One loose tub takes the main course in a lunch box and goes into the microwave by itself. Take the middle of its standing face as datum. The box's wall is at x 45.3 and y ±56.5 mm at floor level, and at x 46.7 and y ±58 at 55 mm up, with corner radii of 12.5 and 14 mm. On the other side a second tub begins at x -46.5. The lid's skirt hangs over the rim at 57.5 mm. The tub lifts straight up, with 0.5 to 1.5 mm of free play between its rim and each neighbour. It should hold at least 0.4 litre, about 4 N of food, from -20 to 100 °C, and survive the dishwasher. Yearly need: 200,000.

PP suits the heat and food contact, and injection moulding gives a thin, even wall: 1.0 mm, with 3° of draft for a straight pull. The rim measures 92 x 114 mm. That leaves 0.7 mm to the box's end wall, 1.0 mm at each side and 0.5 mm to the second tub.

At 55 mm high it stays 2.5 mm under the lid's skirt, which is there to catch it when the box is turned over. The inside averages 83 x 105 x 54 mm, or about 0.46 litre.

A lip 2.1 mm wide and 1 mm thick stiffens the open edge. The bottom edge is rounded 3 mm outside and 2 mm inside, so the wall stays even and a spoon reaches the corner. The gate sits in a well 8 mm across and 1 mm deep under the floor, so its stub cannot rock the tub.

The model, in FreeCAD:

```python
"""Plain tub."""

from math import radians, tan
import FreeCAD as App
import Part
from FreeCAD import Vector

SMALL_ROUND = 0.4
DIMPLE_FLAT = 4
TUB_L, TUB_W, TUB_H, TUB_CORNER = 82, 104, 55, 8
TUB_DRAFT = 3
TUB_FILLET = 3
TUB_WALL, TUB_LIP = 1, 2.1
WELL_D, WELL_H = 8, 1  # well round the gate, twice as deep as the highest vestige


def dimple(z):
    """A gate's well, sunk from z up."""
    return Part.makeCone(WELL_D / 2, DIMPLE_FLAT / 2, WELL_H, Vector(0, 0, z))


def drafted(z, grow):
    """The tub's plan, grown outward, drawn from z up to the tub's top."""
    grow += z * tan(radians(TUB_DRAFT))
    height = TUB_H - z
    r_low = TUB_CORNER + grow
    r_top = r_low + height * tan(radians(TUB_DRAFT))
    # the corners' axes stand upright, whatever the draft
    x = TUB_L / 2 - TUB_CORNER
    y = TUB_W / 2 - TUB_CORNER

    along_x = Part.makePolygon([
        Vector(-x - r_low, -y, z),
        Vector(x + r_low, -y, z),
        Vector(x + r_top, -y, TUB_H),
        Vector(-x - r_top, -y, TUB_H),
        Vector(-x - r_low, -y, z),
    ])
    along_y = Part.makePolygon([
        Vector(-x, -y - r_low, z),
        Vector(-x, y + r_low, z),
        Vector(-x, y + r_top, TUB_H),
        Vector(-x, -y - r_top, TUB_H),
        Vector(-x, -y - r_low, z),
    ])
    body = Part.Face(along_x).extrude(Vector(0, 2 * y, 0))
    parts = [Part.Face(along_y).extrude(Vector(2 * x, 0, 0))]
    for cx, cy, angle in ((x, y, 0), (-x, y, 90), (-x, -y, 180), (x, -y, 270)):
        corner = Part.makeCone(r_low, r_top, height, Vector(0, 0, 0), Vector(0, 0, 1), 90)
        corner.rotate(Vector(0, 0, 0), Vector(0, 0, 1), angle)
        corner.translate(Vector(cx, cy, z))
        parts.append(corner)
    return body.multiFuse(parts).removeSplitter()


def edges_at(shape, z):
    """The edges that lie level at height z."""
    return [e for e in shape.Edges if abs(e.CenterOfMass.z - z) < 1e-4]


room = drafted(TUB_WALL, -TUB_WALL)
room = room.makeFillet(TUB_FILLET - TUB_WALL, edges_at(room, TUB_WALL))

shell = drafted(0, 0)
shell = shell.makeFillet(TUB_FILLET, edges_at(shell, 0))
shell = shell.fuse(drafted(TUB_H - TUB_WALL, TUB_LIP)).removeSplitter()
shell = shell.makeFillet(SMALL_ROUND, edges_at(shell, TUB_H - TUB_WALL))  # both edges of the lip's underside
shell = shell.cut(room)
shell = shell.fuse(dimple(TUB_WALL))
shell = shell.cut(dimple(0))  # the gate lies clear of the standing face

result = shell.removeSplitter()
Part.show(result)
```
